An air gripper's cylinder needs a front cover that also houses the screw limiting its opening; it holds 7 bar, takes blows of 246 N from the piston rod through that screw, and is removed for seal changes (500 a year). Measured from the floor of the body's 38.4 mm recess, which is 2.5 mm deep, the cylinder's 22.8 mm mouth lies behind, with an air hole in its wall starting 3.25 mm back, and three M3 threads sit on a 30 mm circle midway between the jaws, whose inner faces swing to 12.8 mm from the axis. The limiting screw has a sealed 9.9 mm head that moves from 2.5–5.5 mm to 5.5–8.5 mm behind the datum; its threaded ring, 9.54 mm across for 4 mm and then 8 mm for 1 mm, ends flush with the recess's rim, and the advancing piston has a 15 mm pocket whose floor comes to 8.5 mm behind the datum.

At 7 bar the 22.8 mm mouth pushes the cover out with 286 N, or 95 N on each M3 screw, so a thin aluminium plate is enough. It is turned from 6061-T6, with its flats and countersinks milled, and anodised.

The disc is 2.5 mm thick and fills the recess flush. Three flats at 12.5 mm from the axis keep 0.3 mm clear of the closed jaws.

The spigot carries an O-ring groove and stops at 2.8 mm, short of the air hole. A 13 mm boss runs on to 8.1 mm so that the seal on the limiting screw's head stays in a 10 mm bore. It ends 0.4 mm above the floor of the piston's pocket.

The ring's 9.5 mm seat opens toward the cylinder and ends in a shoulder on the outer side. Blows from the rod therefore press the ring home, and neither ring nor screw can leave through the 8.1 mm front hole.

The model, in CadQuery:

```python
"""Centre plate. Closes the bore; the stop screw's head seals in its boss. Origin: the middle of the face that bears on the recess."""

import cadquery as cq

JAWS = 3
SECTOR = 360 / JAWS
EDGE = 0.2  # broken edge
LEAD = 0.3  # lead-in of seats and holes
SEAL_LEAD = 0.5  # length of the 30 degree lead-in that an O-ring passes
FACE_S = 44
RECESS_DEPTH = 2.5
MOUTH_D = 22.8
STATIC_GROOVE_W, STATIC_GROOVE_DEPTH = 1.4, 0.8
PLATE_D, PLATE_FLAT_R, PLATE_T = 37.8, 12.5, RECESS_DEPTH
PLATE_S = FACE_S - PLATE_T
PLATE_CIRCLE_D = 30
PLATE_SINK_D = 6.6
PLATE_CLEAR_D = 3.4
SPIGOT_L, SPIGOT_PLAY, SPIGOT_LAND, BOSS_D, BOSS_L = 2.8, 0.05, 0.5, 13, 5.3
SPIGOT_GROOVE_D = MOUTH_D - 2 * STATIC_GROOVE_DEPTH
RING_D, RING_PLAY = 8, 0.1
RING_L = 5
RING_SEAT_D = 9.5
RING_SEAT_L = 4
STOP_BORE_D = 10
RING_S = FACE_S - RING_L

r, spigot, boss = PLATE_D / 2, (MOUTH_D - SPIGOT_PLAY) / 2, BOSS_D / 2
hole, seat, bore = (RING_D + RING_PLAY) / 2, RING_SEAT_D / 2, STOP_BORE_D / 2
ring, end = RING_S - PLATE_S, -SPIGOT_L - BOSS_L
groove = SPIGOT_GROOVE_D / 2

plate = (
    cq.Workplane("XZ")
    .polyline([
        (bore + LEAD, end), (boss - LEAD, end), (boss, end + LEAD), (boss, -SPIGOT_L),
        (spigot - LEAD, -SPIGOT_L), (spigot, LEAD - SPIGOT_L),
        (spigot, -SPIGOT_LAND - STATIC_GROOVE_W), (groove, -SPIGOT_LAND - STATIC_GROOVE_W),
        (groove, -SPIGOT_LAND), (spigot, -SPIGOT_LAND),
        (spigot, 0), (r - LEAD, 0), (r, LEAD),
        (r, PLATE_T), (hole + EDGE, PLATE_T), (hole, PLATE_T - EDGE), (hole, ring + RING_SEAT_L),
        (seat, ring + RING_SEAT_L), (seat, ring + SEAL_LEAD), (bore, ring), (bore, end + SEAL_LEAD),
    ])
    .close()
    .revolve(360, (0, 0, 0), (0, 1, 0))
)

# A flat facing each jaw
flats = (
    cq.Workplane("XY")
    .polarArray(PLATE_FLAT_R + r / 2, 0, 360, JAWS)
    .rect(r, PLATE_D)
    .extrude(PLATE_T)
)
plate = plate.cut(flats)

plate = (
    plate.copyWorkplane(cq.Workplane("XY", origin=(0, 0, PLATE_T)))
    .polarArray(PLATE_CIRCLE_D / 2, SECTOR / 2, 360, JAWS)
    .cskHole(PLATE_CLEAR_D, PLATE_SINK_D, 90)
)

result = plate
```
